Background: in a robot arm, a short link passes a servo crank's motion to the frame of a joint. It lies between the two.

- Two parallel pivots, 30 mm apart.
- Crank face and frame face are parallel, 8.5 mm apart, on opposite sides of the link. The link must run clear of both and slide out sideways when its pins are removed.
- One pivot pin comes through each face: a 9.98 mm metal bush that ends 0.2 mm past the face, with an M8 screw reaching 7.2 mm past it. The screw must clamp the bush to metal in the link.
- The bushes already limit the end float, to 0.3 mm each way.
- Each pin turns in a ball bearing whose middle lies 3.7 mm behind the face. Round the pin the face has a 17 mm hole, which the link may enter.
- Load up to 215 N, pull or push, with the servo stalled.
- Quantity: 300 a year.

With 8.5 mm between the faces, a 5.5 mm body leaves 1.5 mm on each side. A 14 mm boss at each pivot comes closer, one toward the crank and the other toward the frame. Each ends 0.2 mm short of its face, just where the bush ends, so nothing hooks when the link slides out.

An M8 heat-set insert, 6 mm long, goes into each boss down to a shoulder. The bush lands on it, and the clamping force never passes through plastic that could creep. The screw's tip needs a through hole; it stands 0.2 mm proud of the link and stays 1.3 mm from the opposite face.

The body is 15 mm wide. Beside an insert about 27 mm² of PETG is left, so the pull of 215 N alone gives 8 MPa. Printed flat, on one boss and supports, the link has its layers along that pull and its eyes come out round.

The pull is not central, though. The two bearings lie on opposite sides of the link, 8.5 + 2 × 3.7 = 15.9 mm apart across it, so 215 N also tilts it with 3.4 N m. If both bearings hold their pins upright alike, the body hardly bends. If only one does, the body bends with 1.7 N m, and the PETG beside an insert sees about 50 MPa, which is all that it bears. So the printed link is not yet proven: before the series, one must be loaded in its crank and frame with 215 N, pull and push. If it yields or cracks, the link must be milled from aluminium 6061-T6, with M8 threads in place of the inserts.

The part in CadQuery (millimetres):

```python
"""Link."""

import cadquery as cq

M8_CLEAR = 8.4
M8_INSERT_HOLE = 9.5
M8_INSERT_LENGTH = 6
LEAD_IN = 0.4
GAP = 1.5  # between the link's body and the face of the crank or the frame
BOSS_D, SLIDE = 14, 0.2  # a boss ends this far short of its face, so that the link slides in and out sideways
LINK_WIDTH, LINK_THICK, LINK_ROUND = 15, 5.5, 2
LINK = 30

LINK_BOSS = GAP - SLIDE


def boss(x, z):
    """Round a pivot's insert; its lower end lies at z."""
    return cq.Workplane("XY", origin=(x, 0, z)).circle(BOSS_D / 2).extrude(LINK_BOSS + LINK_ROUND)


result = (
    cq.Workplane("XY")
    .center(LINK / 2, 0)
    .slot2D(LINK + LINK_WIDTH, LINK_WIDTH)
    .extrude(LINK_THICK)
    .faces("|Z")
    .edges()
    .fillet(LINK_ROUND)
    # the crank's end first
    .union(boss(0, -LINK_BOSS))
    .union(boss(LINK, LINK_THICK - LINK_ROUND))
    # from a boss's end: an M8 insert on its shoulder, and room for the screw's tip
    .faces("<Z")
    .workplane(origin=(0, 0, 0))
    .cboreHole(M8_CLEAR, M8_INSERT_HOLE, M8_INSERT_LENGTH)
    .faces(">Z")
    .workplane(origin=(LINK, 0, 0))
    .cboreHole(M8_CLEAR, M8_INSERT_HOLE, M8_INSERT_LENGTH)
    .faces("<Z or >Z")
    .edges(cq.selectors.RadiusNthSelector(0))
    .chamfer(0.3)
    .faces("<Z or >Z")
    .edges(cq.selectors.RadiusNthSelector(-1))
    .chamfer(LEAD_IN)
)
```
